The large gear of a toy quadcopter's single reduction carries up to 7 mN m at 5,200 rpm, unlubricated and open to dust. It must turn 5.67 times slower than a nylon pinion of 9 teeth, module 0.4, 20° and profile shift +0.3, whose axis is 12 mm away. Heights are from the lower end of the rotor shaft. The pinion covers 0 to 3.4 mm. The shaft is 2 mm, stepped down to 1.6 mm over its lowest 4 mm, with a knurl there 3 mm long and 1.8 mm over its teeth. A carrier lies over the gear from 4.1 mm up, with a 4.5 mm bore round the shaft, and the bush that takes the rotor's lift has its underside at 8.7 mm; leave 0.2 mm there. The hull's opening lies just below the gear and is 21.2 mm across; beside the gear hangs the carrier's foot, 10.7 mm from the axis. Four a craft makes 400,000 a year.

Nine teeth times 5.67 gives 51, and with module 0.4 the pair fits the 12 mm centres. The pinion's shift is answered by −0.3 here, and the teeth are thinned by 0.12 mm for backlash. The tip circle is 20.8 mm, which leaves 0.3 mm to the carrier's foot and, seen from below, keeps the teeth 0.2 mm inside the edge of the hull's opening.

I mould it in acetal, which runs dry against nylon. The toothed rim is 2 mm wide, well inside the pinion's 3.4 mm. Its web is only 0.9 mm thick, lies in the middle of the rim so that it cools flat, and has six 3.6 mm holes to save weight.

The hub is 4 mm across and 8.5 mm long. It rises through the carrier's bore to 8.5 mm, so its end bears on the bush when the rotor lifts. Its bore is 1.55 mm for the knurl and 1.98 mm above. The shaft's shoulder lands on the step between them, which sets the height.

The model, in CadQuery:

```python
"""Main gear. z = 0 is the underside of the toothed rim, 0.5 mm above the rotor shaft's lower end.

GEAR_BOTTOM, SHAFT_BOTTOM and LOWER_BUSH are heights from a level 7.5 mm above that end.
"""

import math
import cadquery as cq

WALL = 0.9
DRAFT = 1
MODULE = 0.4
GEAR_TEETH = 51
SHIFT = 0.3
BACKLASH = 0.12
DEDENDUM = 1.45
PRESS = 0.05
SNUG = 0.02
GEAR_BOTTOM, GEAR_WIDTH, GEAR_TIP_D, GEAR_HUB_D = -7, 2, 20.8, 4
SHAFT_D = 2
SHAFT_BOTTOM = -7.5
SPIGOT_D = 1.6
SPIGOT_LENGTH = 4
LOWER_BUSH = 1.2
END_FLOAT = 0.4


def above(z):
    """A workplane at height z for features that narrow upward."""
    return cq.Workplane("XY", origin=(0, 0, z))


def toothed(teeth, shift, tip_r, thinning, dedendum=1.25):
    """A spur gear's outline, 20 degree involutes, with one tooth on +x."""
    pressure, pitch_r = math.radians(20), MODULE * teeth / 2
    base_r, root_r = pitch_r * math.cos(pressure), pitch_r - MODULE * (dedendum - shift)
    involute = lambda angle: math.tan(angle) - angle
    at_base = (MODULE * (math.pi / 2 + 2 * shift * math.tan(pressure)) - thinning) / (2 * pitch_r) + involute(pressure)
    half = lambda r: at_base - involute(math.acos(min(base_r / r, 1)))
    radii = [base_r + (tip_r - base_r) * share for share in (0, 0.2, 0.55, 1)]

    def point(r, side, k):
        angle = side * half(r) + k * 2 * math.pi / teeth
        return r * math.cos(angle), r * math.sin(angle)

    outline = cq.Workplane("XY").moveTo(*point(root_r, -1, 0))
    for k in range(teeth):
        outline = (
            outline.lineTo(*point(base_r, -1, k))
            .spline([point(r, -1, k) for r in radii[1:]], includeCurrent=True)
            .lineTo(*point(tip_r, 1, k))
            .spline([point(r, 1, k) for r in radii[-2::-1]], includeCurrent=True)
            .lineTo(*point(root_r, 1, k))
            .lineTo(*point(root_r, -1, k + 1))
        )
    return outline.close()


hub_bottom, hub_top = SHAFT_BOTTOM - GEAR_BOTTOM, LOWER_BUSH - END_FLOAT / 2 - GEAR_BOTTOM
recess = (GEAR_WIDTH - WALL) / 2

gear = (
    toothed(GEAR_TEETH, -SHIFT, GEAR_TIP_D / 2, BACKLASH, DEDENDUM)
    .extrude(GEAR_WIDTH)
    # the web lies in the middle of the rim
    .cut(above(0).circle(GEAR_TIP_D / 2 - 1.8).extrude(recess))
    .cut(above(GEAR_WIDTH - recess).circle(GEAR_TIP_D / 2 - 1.8).extrude(recess))
    .union(above(hub_bottom).circle(GEAR_HUB_D / 2).extrude(GEAR_WIDTH / 2 - hub_bottom))
    .union(above(GEAR_WIDTH / 2).circle(GEAR_HUB_D / 2).extrude(hub_top - GEAR_WIDTH / 2, taper=DRAFT))
)
gear = gear.faces(">Z").workplane(origin=(0, 0, 0)).polarArray(5.6, 0, 360, 6).hole(2 * 1.8)

# the shaft's shoulder stops on the step
gear = gear.faces(">Z").workplane(origin=(0, 0, 0)).hole(SPIGOT_D - PRESS)
gear = (
    gear.faces(">Z")
    .workplane(origin=(0, 0, 0))
    .cskHole(SHAFT_D - SNUG, SHAFT_D + 2 * 0.2, 60, depth=hub_top - hub_bottom - SPIGOT_LENGTH)
)

result = gear
```
